- One of two side plates that join a landing leg to a drone's arm, one on each side.
- Datum: the inner arm bolt; x outward, z up.
- Arm: a 15 mm square tube whose side runs from z -7 to +8. M3 bolts at (0, 0) and (34, 0).
- Leg: a 13 mm tube leaning outward by 12 degrees towards the foot. M3 bolts at (4.5, -14) and (9.3, -36.5). A saddle on each side fills the 1 mm between the leg and the plate.
- A motor sits on top of the arm, so nothing may rise above z +8.
- Load: 47 N upward at the foot, up to 30 mm outboard of the datum, shared by two plates.
- Eight a year, for dry indoor use.

Four bolt positions in one plane make this a flat plate, so it is routed from 2 mm FR4. The leg's lower bolt works the plates hardest. The foot's force acts 30 - 4.5 = 25.5 mm outboard of the upper leg bolt, so the lower one takes 47 x 25.5 / 23 = 52 N across the leg and at worst 46 N along it: 69 N, or 35 N a plate. On a 3 x 2 mm hole that is 6 MPa, which the laminate carries easily.

The outline lies against the arm's side, flush with its top, and narrows down the leg to just past the lower bolt. A triangular window takes out the middle. It leaves a strut about 7.5 mm wide on the side towards the outer arm bolt. The straight line from the leg's lower bolt to that bolt crosses the window, and the strut's middle lies up to 6 mm outboard of it, so the strut bends as well. Even with a plate's whole 35 N it sees 35 x 6 / (2 x 7.5² / 6) + 35 / (2 x 7.5) = 14 MPa, which the laminate also carries easily. The window's corners have the 1.5 mm radius that the cutter needs. A 2.5 mm eye sits between the arm bolts.

The model, in OpenSCAD:

```openscad
// Gusset, drawn flat: x runs outward from the drone's middle, y up from the floor; the inner arm bolt, the brief's datum, is at (181, 134).

$fn = 96;
eps = 0.1;

M3_CLEAR = 3.4;
CORNER = 1.5;  // least inside radius of the routed plates
ARM = 15;
ARM_Z = 127;  // underside above the floor
ARM_TOP = ARM_Z + ARM;
ARM_MID = ARM_Z + ARM / 2;
CROSS_BOLTS = [181, 215];
CROSS_DROP = 0.5;  // the arm bolts lie this far under the tube's middle
LEG_X = 185.5;
LEG_Z = 120;
LEG_SPLAY = 12;
LEG_PITCH = 23;
GUSSET_T = 2;
GUSSET = [[176, ARM_TOP, 2], [220.5, ARM_TOP, 3], [220.5, 131.5, 5], [198.5, 91, 3], [184.5, 91, 3], [176, 130, 10]];
GUSSET_WINDOW = [[210, 127.5, CORNER], [192, 127.5, CORNER], [196.5, 103.5, CORNER]];
GUSSET_EYE_X = 197;
GUSSET_EYE_D = 2.5;
GUSSET_BOLTS = [
    for (x = CROSS_BOLTS) [x, ARM_MID - CROSS_DROP],
    for (s = [0, LEG_PITCH]) [LEG_X + s * sin(LEG_SPLAY), LEG_Z - s * cos(LEG_SPLAY)]
];

function xy(c) = [c[0], c[1]];
function unit(v) = v / norm(v);

// Points of the arc of radius r that rounds corner p between its neighbours a and b.
function corner_arc(a, p, b, r) =
    let (
        u = unit(a - p),
        v = unit(b - p),
        half = acos(u * v) / 2,
        inward = unit(u + v),
        centre = p + inward * r / sin(half),
        middle = atan2(-inward[1], -inward[0]),
        sweep = (180 - 2 * half) * sign(cross(v, u)),
        steps = ceil($fn * abs(sweep) / 360)
    )
    [for (i = [0:steps])
        let (t = middle + sweep * (i / steps - 0.5))
        centre + r * [cos(t), sin(t)]];

// A flat outline through corners [x, y, radius].
module rounded(corners) {
    n = len(corners);
    polygon([
        for (i = [0:n - 1])
            each corner_arc(
                xy(corners[(i + n - 1) % n]),
                xy(corners[i]),
                xy(corners[(i + 1) % n]),
                corners[i][2]
            )
    ]);
}

module hole(d) {
    translate([0, 0, -eps])
        cylinder(d = d, h = GUSSET_T + 2 * eps);
}

module gusset() {
    difference() {
        linear_extrude(height = GUSSET_T)
            difference() {
                rounded(GUSSET);
                rounded(GUSSET_WINDOW);
            }
        for (p = GUSSET_BOLTS)
            translate(p) hole(M3_CLEAR);
        translate([GUSSET_EYE_X, ARM_MID]) hole(GUSSET_EYE_D);
    }
}

gusset();
```
